The shaft carries the plastic vane of a pneumatic half-turn drive and brings its torque out. Distances are along the axis from the middle of the chamber, positive toward the output.

- Two ball bearings, bore 8 mm, inner rings 10.6 mm outside, with their inner faces at ±20. The shaft must slip in, and have about 0.1 mm of end play between them.
- Vane hub, 18 mm outside, moulded on between the bearings, without play in any direction.
- Output coupling: 8 mm g7, tip at 47.5, one flat 1 mm deep and 16 mm long, facing the way the vane points.
- Rear lever: 6 mm square, 7 mm long, ending at −42.5, one corner in line with the vane.
- Torque: 2.7 Nm from the air, up to 5 Nm from the load in a blow on the end stop.
- At the output tip: 30 N across, 25 N along.
- 20,000 a year.

Even if the flatted end is counted as only 7 mm round, 5 Nm gives 16 x 5,000/(π x 7³) = 74 MPa in shear. Plain C45 bears that, turned from bar and nickel-plated against rust.

The journals are ground to finish at 7.980 to 7.992 mm over the plating, which lies within g7 and slips into the bearings. Collars of 9.4 mm at ±19.95 touch only the inner rings and set the end play.

For the hub I mill six coarse teeth, 13 mm across, between a slot and two rebates on each side. All the cuts are straight, so two lying set-ups do them, one together with the flat. Two grooves 3 mm wide, turned down to 11.2 mm, lock the plastic lengthwise. The square's corners are blunted to 7.2 mm, so they pass through the bearing. Centre holes at both ends serve for grinding.

CAD program (build123d, mm):

```python
"""Shaft."""

from functools import cache
from math import radians, tan
from build123d import *

HALF = 26.5  # middle of the chamber to the housing's mounting face
DRILL_POINT = 118
CHAMBER_L = 40
WALL_Z = CHAMBER_L / 2
SHAFT_D, FRONT_OUT, REAR_OUT = 8, 21, 16
END_D = SHAFT_D - 0.02  # 8 g7 once plated; it slips into the bearings, so that no fitting force passes through their balls
FLAT_DEPTH, TIP_CHAMFER = 1, 0.3
FLAT_L = 16
SQUARE_AF, SQUARE_D, SQUARE_L, SQUARE_CHAMFER = 6, 7.2, 7, 0.7
CENTRE_D, CENTRE_PILOT_D, CENTRE_DEPTH = 4.25, 2, 3.5  # DIN 332 A 2 x 4.25
SPLINE_D, SPLINE_Z = 13, 19.3
TOOTH_W, SLOT_W, SLOT_Y, REBATE_X = 3, 3, 4.8, 4.6  # six teeth, between a slot and two rebates on each side
LOCK_D, LOCK_W, LOCK_Z = 11.2, 3, 10  # two grooves in the teeth lock the moulded vane lengthwise
COLLAR_D, END_PLAY = 9.4, 0.1  # between the inner rings
COLLAR_Z = WALL_Z - END_PLAY / 2
FRONT_TIP, REAR_TIP = HALF + FRONT_OUT, -HALF - REAR_OUT


def point_length(d, angle=DRILL_POINT):
    """Height of a drill's or countersink's cone."""
    return d / 2 / tan(radians(angle / 2))


def half_section(points, plane=Plane.XZ):
    """A closed outline of (radius, height) points, to be revolved."""
    with BuildSketch(plane) as section:
        with BuildLine():
            Polyline(*points, close=True)
        make_face()
    return section.sketch


@cache
def make_shaft():
    r, square_r, shoulder = END_D / 2, SQUARE_D / 2, REAR_TIP + SQUARE_L
    cone = point_length(CENTRE_D - CENTRE_PILOT_D, 60)
    centre_hole = [(0, CENTRE_DEPTH + point_length(CENTRE_PILOT_D)), (CENTRE_PILOT_D / 2, CENTRE_DEPTH), (CENTRE_PILOT_D / 2, cone), (CENTRE_D / 2, 0)]
    middle = [(r, COLLAR_Z), (COLLAR_D / 2, COLLAR_Z), (COLLAR_D / 2, SPLINE_Z), (SPLINE_D / 2, SPLINE_Z), (SPLINE_D / 2, LOCK_Z + LOCK_W / 2),
              (LOCK_D / 2, LOCK_Z + LOCK_W / 2), (LOCK_D / 2, LOCK_Z - LOCK_W / 2), (SPLINE_D / 2, LOCK_Z - LOCK_W / 2)]
    with BuildPart() as shaft:
        revolve(half_section([
            *[(x, FRONT_TIP - depth) for x, depth in centre_hole], (r - TIP_CHAMFER, FRONT_TIP), (r, FRONT_TIP - TIP_CHAMFER),
            *middle, *[(x, -z) for x, z in reversed(middle)],
            (r, shoulder + r - square_r), (square_r, shoulder), (square_r, REAR_TIP + SQUARE_CHAMFER), (square_r - SQUARE_CHAMFER, REAR_TIP),
            *[(x, REAR_TIP + depth) for x, depth in reversed(centre_hole)]]), Axis.Z)
        # Spline
        with BuildSketch():
            with Locations((0, SLOT_Y)):
                Rectangle(SLOT_W, SPLINE_D, align=(Align.CENTER, Align.MIN))
            with Locations((REBATE_X, TOOTH_W / 2)):
                Rectangle(SPLINE_D, SPLINE_D, align=Align.MIN)
            mirror(about=Plane.YZ)
            mirror(about=Plane.XZ)
        extrude(amount=SPLINE_Z, both=True, mode=Mode.SUBTRACT)
        # Flat on the output end, chamfered at the tip
        flat = FLAT_DEPTH - SHAFT_D / 2
        extrude(half_section([(-SHAFT_D, FRONT_TIP - FLAT_L), (flat, FRONT_TIP - FLAT_L), (flat, FRONT_TIP - TIP_CHAMFER),
                              (flat + TIP_CHAMFER, FRONT_TIP), (-SHAFT_D, FRONT_TIP)], Plane.YZ), SHAFT_D, both=True, mode=Mode.SUBTRACT)
        # Square on the rear end
        with BuildSketch(Plane.XY.offset(REAR_TIP)):
            Circle(SHAFT_D)
            Rectangle(SQUARE_AF, SQUARE_AF, rotation=45, mode=Mode.SUBTRACT)
        extrude(amount=SQUARE_L, mode=Mode.SUBTRACT)
    return shaft.part


result = make_shaft()
```
